This part turns the left tail surface of a drone through 25° each way, 120 a year, by carrying a pushrod's force from inside the tail fitting out to the surface. Along the hinge line, from where it crosses the boom's axis, drawn on aft, a fixed bearing ends at −9 mm, the pushrod's ball, on an M3 screw, needs a face at −8.5 mm and a radius of 17 mm, and the surface's 0.4 mm skins begin at 35 mm with a nose radius of 7.3 mm, tapering to an edge 79 mm behind the hinge. Between the two it passes a slot 10.6 mm wide; a 3 mm carbon hinge rod runs right through it, and the servo can push with 62 N.

The force has to travel 40 mm along the hinge through a narrow slot, so crank, shaft and end rib are one PA12 print with no joint to work loose.

The slot limits the shaft to 9 mm. At 62 N × 17 mm = 1.05 N·m the shear stress is about 7.5 MPa, which nylon bears. It does twist by about 2° at a working torque of 0.35 N·m; I accept that as the price of the slot.

The crank is 3 mm thick, with a 15 mm hub that tapers to a 9 mm end and a 3.2 mm hole for the ball's screw. Its face clears the fixed bearing by 0.5 mm.

The rib, also 3 mm thick, fills the surface's section under the skins, which are bonded to it. It stops 57 mm behind the hinge, so water can drain past it. A 3.3 mm bore runs through everything for the rod.

CAD program (CadQuery, mm):

```python
"""Ruddervator crank left. X runs up the hinge line from the boom's axis, Y aft, and Z out of the surface's underside, where the crank points."""

import math
import cadquery as cq

FIN_WALL = 0.4
BOND = 0.12
SEAT = 0.3
EDGE = 0.9
BOOM_X = 480
FIN_RISE, FIN_HINGE = 41, 0.7
FIN = BOOM_X / math.cos(math.radians(FIN_RISE))
FIN_ROOT, FIN_TIP = (2000, 2265, 12, 12), (1995, 2205, 9, 9)
RUDDER = (35, 587)
HINGE_D = 3
BALL_HALF = 4.5
RUDDER_HORN = 17
RUDDER_LINK = -13


def blend(a, b, share):
    return [p + (q - p) * share for p, q in zip(a, b)]


def foil(lead, trail, up, low, a):
    """A point (y, z) of a wing section with NACA four-digit thickness; a runs from -1 at the upper trailing edge over 0 at the nose to 1."""
    t = a * a
    h = 2.969 * abs(a) - 1.26 * t - 3.516 * t ** 2 + 2.843 * t ** 3 - 1.036 * t ** 4
    return lead + (trail - lead) * t, up * h + EDGE * t if a < 0 else -low * h - EDGE * t


def fin_at(u, a):
    return foil(*blend(FIN_ROOT, FIN_TIP, u / FIN), a)


def share_at(shape, s, y):
    return (y - shape(s, 0)[0]) / (shape(s, 1)[0] - shape(s, 0)[0])


def height(shape, s, y, side):
    """z of the upper (1) or lower (-1) surface of a wing."""
    return shape(s, -side * math.sqrt(share_at(shape, s, y)))[1]


def hinge_plane(shape, span, share):
    """X runs along the hinge line, which lies half way between the skins."""
    root, tip = (cq.Vector(u, *blend(shape(u, -math.sqrt(share)), shape(u, math.sqrt(share)), 0.5)) for u in (0, span))
    return cq.Plane(root, tip - root, (tip - root).cross(cq.Vector(0, 1, 0)))


FIN_AXIS = hinge_plane(fin_at, FIN, FIN_HINGE)


def surface_section(shape, axis, s, wall):
    """The inside of a control surface square to its hinge line: a round nose, and flats that meet in the trailing edge."""
    p = axis.toWorldCoords((s, 0, 0))
    nose = (height(shape, p.x, p.y, 1) - height(shape, p.x, p.y, -1)) / 2 - 0.5
    a, b = (axis.toLocalCoords(cq.Vector(u, shape(u, 1)[0] - EDGE, 0)) for u in (0, 100))
    tail = a + (b - a) * ((s - a.x) / (b.x - a.x))
    chord, droop = math.hypot(tail.y, tail.z), math.atan2(tail.z, tail.y)
    wedge, small = math.asin((nose - EDGE) / chord), 0.5
    chord -= (wall + small - EDGE) / math.sin(wedge)

    def spot(centre, r, angle):
        return (
            centre * math.cos(droop) + r * math.cos(droop + angle),
            centre * math.sin(droop) + r * math.sin(droop + angle),
        )

    turn = math.pi / 2 - wedge
    front = [spot(0, nose - wall, t) for t in (turn, math.pi, -turn)]
    rear = [spot(chord, small, t) for t in (-turn, 0, turn)]
    return (
        cq.Workplane("YZ", origin=(s, 0, 0))
        .moveTo(*front[0])
        .threePointArc(front[1], front[2])
        .lineTo(*rear[0])
        .threePointArc(rear[1], rear[2])
        .close()
        .val()
    )


HORN_T = 3
CRANK_FACE, CRANK_T, CRANK_W, STUB_D, RUDDER_RIB_T = RUDDER_LINK + BALL_HALF, HORN_T, (15, 9), 9, 3


def ruddervator_rib(s):
    """From s to s + RUDDER_RIB_T; it stops short of the trailing edge, where water drains."""
    end = 0.72 * (1 - FIN_HINGE) * (fin_at(s, 1)[0] - fin_at(s, 0)[0])
    sections = [surface_section(fin_at, FIN_AXIS, x, FIN_WALL + BOND) for x in (s, s + RUDDER_RIB_T)]
    room = cq.Workplane("XY").box(FIN, end + 50, 100, centered=False).translate((0, -50, -50))
    return cq.Workplane(obj=cq.Solid.makeLoft(sections, True)).intersect(room)


def make_ruddervator_crank_left():
    """The root rib, with a shaft and crank that reach into the tail fitting."""
    wide, narrow = CRANK_W[0] / 2 - 0.2, CRANK_W[1] / 2 - 0.2
    crank = (
        cq.Workplane("YZ", origin=(CRANK_FACE, 0, 0))
        .circle(CRANK_W[0] / 2)
        .extrude(CRANK_T)
        .polyline([(-wide, 0), (wide, 0), (narrow, RUDDER_HORN), (-narrow, RUDDER_HORN)])
        .close()
        .extrude(CRANK_T)
        .moveTo(0, RUDDER_HORN)
        .circle(CRANK_W[1] / 2)
        .extrude(CRANK_T)
        .moveTo(0, RUDDER_HORN)
        .circle(1.6)
        .cutBlind(CRANK_T)
    )
    stub = cq.Workplane("YZ", origin=(CRANK_FACE, 0, 0)).circle(STUB_D / 2).extrude(RUDDER[0] + 1 - CRANK_FACE)
    bore, lead = HINGE_D + SEAT, 0.4
    return (
        ruddervator_rib(RUDDER[0])
        .union(stub)
        .union(crank)
        .faces("<X")
        .workplane(origin=(CRANK_FACE, 0, 0))
        .cskHole(bore, bore + 2 * lead, 90)
    )


result = make_ruddervator_crank_left()
```
